Each item of back-carried equipment gets a plate under its foot, by which it snaps onto an exoskeleton's shelf.

Datum: the plate's centre; x across the wearer.

- Equipment: four M6 countersunk bolts, put in from below, at x ±50 and ±122 on the centreline.
- Shelf: a recess 271 × 29, 5 deep, with 6 mm corners. The plate must not stand above it.
- Two steel studs at x ±35 point down into the shelf. Each has a 9.9 mm shank and, at the top, a head 13 across and 1.5 thick, which must not stand above the plate.

At the maximum payload the equipment pulls up with 2322 N, which may all come through the inner pair of bolts while the studs hold the plate down. It gets dropped on concrete and hosed. We need 100 a year.

Bolts pull up at 50 mm and studs hold down at 35, so the plate bends between them: 1161 N × 15 mm = 17.4 N m, the same all the way from stud to stud. I therefore leave that stretch solid apart from the stud seats.

The recess allows 5 mm of thickness and 29 of width; I take 270 × 28 × 5, which leaves 0.5 all round. At a stud's seat, with its 10 mm hole and the head's counterbore, the section modulus is about 66 mm³ and the stress 265 MPa. That rules out soft aluminium; 7075-T6 yields near 500. It is milled and anodised.

The heads sink 1.5 into the top, so the pull seats them harder and the equipment lies flat. The bolts are countersunk from below for the same reason. Between inner and outer bolts, slots of 50 × 14 take out weight where that moment no longer acts.

CAD program (CadQuery, mm):

```python
"""Adapter plate. The origin is the middle of its underside; z points up, toward the equipment."""

import cadquery as cq

CLEAR = {3: 3.4, 4: 4.5, 5: 5.5, 6: 6.6}
SINK = {3: 6.8, 6: 13.5}
ADAPTER_L = 270
ADAPTER_W = 28
ADAPTER_T = 5
ADAPTER_BOLTS, ADAPTER_SLOTS = (50, 122), ((86, 50),)  # four M6 countersunk bolts of the equipment; the plate is solid between the studs
STUD_X = 35
STUD_HEAD = 13
STUD_HEAD_T = 1.5
STUD_SEAT = 10


def paired(points):
    return [(side * x, z) for x, z in points for side in (1, -1)]


plate = (
    cq.Workplane("XY")
    .box(ADAPTER_L, ADAPTER_W, ADAPTER_T, centered=(True, True, False))
    .edges("|Z")
    .fillet(6)
)
for x, length in ADAPTER_SLOTS:
    slots = (
        cq.Workplane("XY")
        .pushPoints(paired([(x, 0)]))
        .slot2D(length, ADAPTER_W / 2)
        .extrude(ADAPTER_T)
    )
    plate = plate.cut(slots)

plate = (
    plate.faces(">Z")
    .workplane(origin=(0, 0, ADAPTER_T))
    .pushPoints(paired([(STUD_X, 0)]))
    .cboreHole(STUD_SEAT, STUD_HEAD + 0.2, STUD_HEAD_T)
    .faces("<Z")
    .workplane(origin=(0, 0, 0))
    .pushPoints(paired([(x, 0) for x in ADAPTER_BOLTS]))
    .cskHole(CLEAR[6], SINK[6], 90)
)

result = plate
```
